This plate closes the left end of a control cabinet, whose folded shell is 240 mm deep and 400 high outside, and lets fifteen cables in. Measured from the back of the shell and from mid-height, two motor controllers have their signal sockets 46 mm deep, centred at heights of ±85, and their motor terminals about 90 deep at ±35 and ±135, and the battery lead's terminal is about 94 deep and 85 high; the cables are four 10 mm motor leads, six 5.6 mm signal cables, a battery lead and a charging lead that need M25 glands, and three 9 mm control cables. Glands are M12 for the signal cables, M16 for the control cables and M20 for the motor leads, all with a 1.5 mm pitch, the cabinet sits sheltered under a cart's deck, and 20 plates are needed a year.

Heavy leads are stiff, so the motor and battery leads' glands sit opposite their terminals. Four M20 threads lie 94 mm deep at ±35 and ±135, level with the motor terminals. Six M12 threads lie 46 mm deep, in two groups of three around ±85, in line with the signal sockets. Their 30 mm pitch leaves room for a spanner on the 15 mm hexagons.

The battery lead's M25 is at 102 mm deep and 85 high. The charging lead's is at 160 and −85, and the three M16 threads are 150 deep in the upper half, 56 mm forward of the motor leads.

The plate is 4.76 mm S235, laser cut to the shell's 240 by 400 mm and welded on. That thickness gives three turns of thread, enough for nylon glands, so no one has to hold locknuts inside a crowded cabinet. Corners of 3.8 mm radius follow the shell's folds.

The part in CadQuery (millimetres):

```python
"""Left gland plate."""

import cadquery as cq

T2 = 1.9
T5 = 4.76
CAB_H = 400
CAB_DEEP = 240
CONTROL_V = 85
LEFT_GLANDS = {"left plus": (20, 94, 135), "left minus": (20, 94, 35), "right plus": (20, 94, -35), "right minus": (20, 94, -135),
               **{f"{hand} {name}": (12, 46, s * CONTROL_V + k * 30) for hand, s in (("left", 1), ("right", -1)) for name, k in (("brake", 1), ("thermistor", 0), ("encoder", -1))},
               "minus": (25, 102, 85), "charge": (25, 160, -85), "rear": (16, 150, 165), "front": (16, 150, 115), "radio": (16, 150, 55)}  # thread, depth, height


def make_gland_plate(glands):
    plate = (
        cq.Workplane("XY")
        .box(CAB_DEEP, CAB_H, T5, centered=(False, True, False))
        .edges("|Z")
        .fillet(2 * T2)
    )
    for d in sorted({g[0] for g in glands.values()}):
        spots = [(x, v) for size, x, v in glands.values() if size == d]
        plate = plate.faces(">Z").workplane(origin=(0, 0, 0)).pushPoints(spots).hole(d)
    return plate


result = make_gland_plate(LEFT_GLANDS)
```
